Each ear of a desk robot sticks out through a hole in its dome, without touching it, on a support from the chassis in the head, and an eight-core lead, 2 mm thick, must reach the ear unseen. Along the ear's axis, measured from the head's middle, the chassis offers a 7.2 mm socket from 12 to 30 mm with an M3 set screw at 21 mm that points at the axis from 90°, a pane with a 7.6 mm hole stands at 54 mm, and the ear has a recess 25.4 mm wide from 68.5 to 73.5 mm, with a 3 mm floor beyond it and three M3 x 8 screws on a 9 mm radius at 35°, 145° and 270°. Pulling off the ear's cover loads the support with about 10 N in any direction at up to 94 mm; 100 a year are required.

A hollow rod does both jobs, support and cable duct. It is turned from aluminium 6061-T6 with a 7 mm shank and a 3.2 mm bore for the 2 mm lead. Sharp mouths could cut the lead's insulation as it is pulled through, so both ends of the bore are rounded to a 0.5 mm radius. A sideways pull of 10 N bends it at the socket's mouth with 10 × 64 = 640 N mm; the tube's section modulus is 32 mm³, so the stress is 20 MPa, far below yield.

The outer end is a flange, 25 mm across and 5 mm thick, that fills the ear's recess and centres it. Three tapped M3 holes go right through: an 8 mm screw has 5 mm left after the ear's floor, just the flange's thickness.

A flat, 4 mm wide and 3 mm from the axis, lies under the set screw. It keeps the rod from turning or pulling out and sets the ear's angle, so it is milled first and the flange's holes are drilled from it.

The part in CadQuery (millimetres):

```python
"""Ear rod."""

import math
import cadquery as cq

LEAD = 0.5  # lead-in chamfers
EAR_X0 = 68.5
ROD_D = 7
ROD_BORE = 3.2
ROD_MOUTH = 0.5  # radius at both mouths of the bore, so that they don't cut the lead
ROD_X0 = 12
ROD_FLANGE = (25, 5)
ROD_FLAT = 3
ROD_FLAT_W = 4
ROD_FLAT_X = 21
EAR_SCREW_R, EAR_SCREW_ANGLES = 9, (35, 145, 270)  # uneven, so that the ear goes on one way only


def polar(r, angles):
    return [(r * math.cos(math.radians(a)), r * math.sin(math.radians(a))) for a in angles]


ROD_X1 = EAR_X0 + ROD_FLANGE[1]
EAR_SCREWS = polar(EAR_SCREW_R, EAR_SCREW_ANGLES)

r, flange, bore = ROD_D / 2, ROD_FLANGE[0] / 2, ROD_BORE / 2

rod = (
    cq.Workplane("XZ")
    .moveTo(bore + ROD_MOUTH, ROD_X0)
    .lineTo(r - LEAD, ROD_X0)
    .lineTo(r, ROD_X0 + LEAD)
    .lineTo(r, EAR_X0)
    .lineTo(flange, EAR_X0)
    .lineTo(flange, ROD_X1 - LEAD)
    .lineTo(flange - LEAD, ROD_X1)
    .lineTo(bore + ROD_MOUTH, ROD_X1)
    .tangentArcPoint((-ROD_MOUTH, -ROD_MOUTH))
    .lineTo(bore, ROD_X0 + ROD_MOUTH)
    .tangentArcPoint((ROD_MOUTH, -ROD_MOUTH))
    .close()
    .revolve(360, (0, 0, 0), (0, 1, 0))
)

screws = (
    cq.Workplane("XY")
    .workplane(offset=EAR_X0)
    .pushPoints(EAR_SCREWS)
    .circle(3 / 2)
    .extrude(ROD_FLANGE[1])
)

flat = (
    cq.Workplane("XY")
    .box(2 * ROD_D, ROD_D - ROD_FLAT, ROD_FLAT_W, centered=(True, False, True))
    .translate((0, ROD_FLAT, ROD_FLAT_X))
)

result = rod.cut(screws).cut(flat)
```
